When a racing drone clips a gate, this link passes part of the side knock, up to about 75 N, from one arm to the next on the same side. The datum is midway between the two motor axes, which are 147.5 mm apart. The arms are 4 mm thick and run at 45 degrees to the link, at right angles to each other. On the face of each arm towards the datum is a mount lug 5.5 mm wide, standing out to 3.6 mm from the arm's middle, with a 0.5 mm root radius. Above it are the motor mount's lobes. A bolt head crosses 2.8 mm below the lobes. M3 motor screws on 16 to 19 mm circles go up through the lobes from below, outboard of each axis and towards the datum. The link lies in the propeller wash. The yearly number is 2,000.

Between lobes and bolt head there is 2.8 mm, so 2.5 mm woven carbon-epoxy sheet fits with 0.3 mm to spare, and the head keeps it from falling out. It is routed in one set-up, with a diamond-coated cutter because carbon soon blunts steel, and with the dust drawn off.

Each end is notched 5.46 mm wide, a 0.04 mm squeeze on the lug. The two notches are at right angles, so together they keep the link from shifting in its plane, and the arm faces, 0.1 mm away, stop it turning. The notches are open towards the arms, so a pull also needs the motor screws. The notch floor lies 4.5 mm from the arm's middle, clear of the lug's root radius. Two eyes at each end have 3.4 mm wide slots for motor screws, which clamp the link in flight.

The strip between is 5 mm wide to limit blocked wash. In tension, 75 N on 12.5 mm² is 6 MPa, and because the strip runs 5 mm outboard of the motor axes, bending adds up to 75 × 5 / 10.4 = 36 MPa. In compression it is slender: with hinged ends, phenolic laminate of this thickness would bow at about 20 N. That is 55 N short of the 75 N, and a gate that drives one arm towards the next loads the link in just this way. Hence the carbon-epoxy sheet, cut with fibres along the strip: at 55 GPa it bows at π² × 55,000 × 6.5 / 147.5² = 162 N, about twice the knock.

The model, in CadQuery:

```python
"""Brace. The right brace; the origin lies midway between its two motor axes."""

import math
import cadquery as cq

DIAGONAL = 200
SPREAD = 45  # arms to the centre line
REACH = 95.5  # station of the motor axis
MOTOR_X = REACH * math.sin(math.radians(SPREAD))
MOTOR_Y = math.sqrt((DIAGONAL / 2) ** 2 - MOTOR_X**2)
M3_FREE = 3.4  # ISO 273 medium
PLAY = 0.1  # between two milled faces
RELIEF_D = 1.6  # at the inside corners of the notches
ARM_T = 4  # sheet sorted to within 0.05
MOTOR_CIRCLES = (16, 19)
LUG_W = 5.5
BRACE_T = 2.5  # woven carbon-epoxy sheet, fibres along y; it nearly fills the room between lobes and bolt head
BRACE_W = 5
BRACE_OUT = 5  # its middle, outboard of the motor axes
EYE_D = 9.5
BRACE_BLEND = 4
BRACE_GRIP = 0.04  # its notch is this much narrower than the lug, whose round end leads it in
BRACE_NOTCH = 4.5  # the notch's floor from the arm's middle, clear of the lug's root


def relief_at(x, y, way_x, way_y):
    """Centre of the relief that clears the inside corner x, y, which is open toward way_x, way_y."""
    step = (RELIEF_D / 2 - PLAY / 2) / math.sqrt(2)
    return x + way_x * step, y + way_y * step


SLOT_MIDDLE = sum(MOTOR_CIRCLES) / 4
SLOT_TRAVEL = (MOTOR_CIRCLES[1] - MOTOR_CIRCLES[0]) / 2

at_motor = cq.Workplane("XY", origin=(0, MOTOR_Y, 0))
at_arm = at_motor.transformed(rotate=(0, 0, -90 - SPREAD))
web = SLOT_MIDDLE * math.sin(math.radians(SPREAD))
half_notch = (LUG_W - BRACE_GRIP) / 2

eyes = at_motor.polarArray(SLOT_MIDDLE, 0, -90, 2).circle(EYE_D / 2).extrude(BRACE_T)
half = (
    cq.Workplane("XY")
    .center(BRACE_OUT, MOTOR_Y / 2)
    .rect(BRACE_W, MOTOR_Y)
    .extrude(BRACE_T)
    .union(eyes)
    .union(at_arm.center(0, web / 2).rect(2 * web, web).extrude(BRACE_T))
)
# Where the sides of the strip run into the eyes
half = (
    half.edges("|Z")
    .filter(lambda e: e.Center().y > 1e-3 and abs(abs(e.Center().x - BRACE_OUT) - BRACE_W / 2) < 1e-4)
    .fillet(BRACE_BLEND)
)

# for two of the motor screws
slots = (
    at_motor.polarArray(SLOT_MIDDLE, 0, -90, 2)
    .slot2D(SLOT_TRAVEL + M3_FREE, M3_FREE)
    .extrude(BRACE_T)
)
# Clear of the arm, and notched round the lug
arm = at_arm.rect(2 * MOTOR_CIRCLES[1], ARM_T + 2 * PLAY).extrude(BRACE_T)
notch = at_arm.rect(2 * half_notch, 2 * BRACE_NOTCH).extrude(BRACE_T)
reliefs = (
    at_arm.pushPoints([relief_at(side * half_notch, BRACE_NOTCH, -side, -1) for side in (-1, 1)])
    .circle(RELIEF_D / 2)
    .extrude(BRACE_T)
)
half = half.cut(slots).cut(arm).cut(notch).cut(reliefs)

result = half.mirror("XZ", union=True)
```
